Two of these, one on each side, wall in the belly of a delivery drone and hang its tray, with batteries and cargo, from the hub plate 126 mm above. Taking the drone's centre as datum, both plates have M3 holes 61 mm out, at -62, -22, 22, 62 and 140 mm along the body; boards inside reach 50 mm out, battery trays begin at 74.5 mm, and lengthwise there is room from -70 to 166 mm. A pair of heavy battery leads crosses at 124 mm in a snap bushing for a 30 mm hole, midway between the plates. A hard landing pulls each side down with 400 N; 40 are needed a year.

A wall that must also carry tension between two plates is a channel: one upright sheet with a flange at each end. I fold it from 0.76 mm 5052, which bends to a 1 mm inside radius without cracking. Laser and brake suit 40 a year.

The upright barely works: beside the hole for the leads, 400 N over 205 x 0.76 mm is 2.6 MPa. The flanges decide, because each bolt pulls beside the bend. The wall stands 56 mm out, which puts the bolts 5 mm from its inner face. A nut 5.5 mm across still lies flat beyond the bend, and a 20 mm strip at each of five bolts sees about 95 MPa if all five share the load, half the yield. Bolts further out would raise that in proportion.

The 12 mm flanges turn outward and end 6.5 mm short of the battery trays. Both carry the same row of holes, so the part fits on either side.

The part in CadQuery (millimetres):

```python
"""Belly web. A channel that walls the belly, and carries the batteries' and the cargo's weight up into the hub. Its bolts stand close to its bends.
x = 0 is the wall's inner face, 56 mm out from the drone's centre; y = 0 is that centre, and z = 0 lies midway between the plates."""

import cadquery as cq

M3_CLEAR = 3.4
ROOT_RS = (61, 107)
ROOT_BOLTS = (-22, 22)
POWER_GROMMET_D = 30
POST_L = 126
WEB_X, WEB_T, WEB_FROM, WEB_TO, FLANGE, BEND_R = 56, 0.76, -69.5, 165.5, 12, 1
BAR_YS = (-62, 62)
WEB_TAIL = 140
WEB_BOLTS = (*ROOT_BOLTS, *BAR_YS, WEB_TAIL)
LEAD_Y = 124  # the battery leads' grommets


def bent_block(x, height, radius):
    """A block from x to the flanges' ends, rounded along its two bends."""
    return (
        cq.Workplane("XY", origin=(x, WEB_FROM, 0))
        .box(FLANGE - x, WEB_TO - WEB_FROM, height, centered=(False, False, True))
        .edges("|Y and <X")
        .fillet(radius)
    )


t = WEB_T
web = bent_block(0, POST_L, BEND_R + t).cut(bent_block(t, POST_L - 2 * t, BEND_R))

bolts = (
    cq.Workplane("XY")
    .pushPoints([(ROOT_RS[0] - WEB_X, y) for y in WEB_BOLTS])
    .circle(M3_CLEAR / 2)
    .extrude(POST_L, both=True)
)
grommet = (
    cq.Workplane("YZ")
    .center(LEAD_Y, 0)
    .circle(POWER_GROMMET_D / 2)
    .extrude(2 * t, both=True)
)

result = web.cut(bolts).cut(grommet)
```
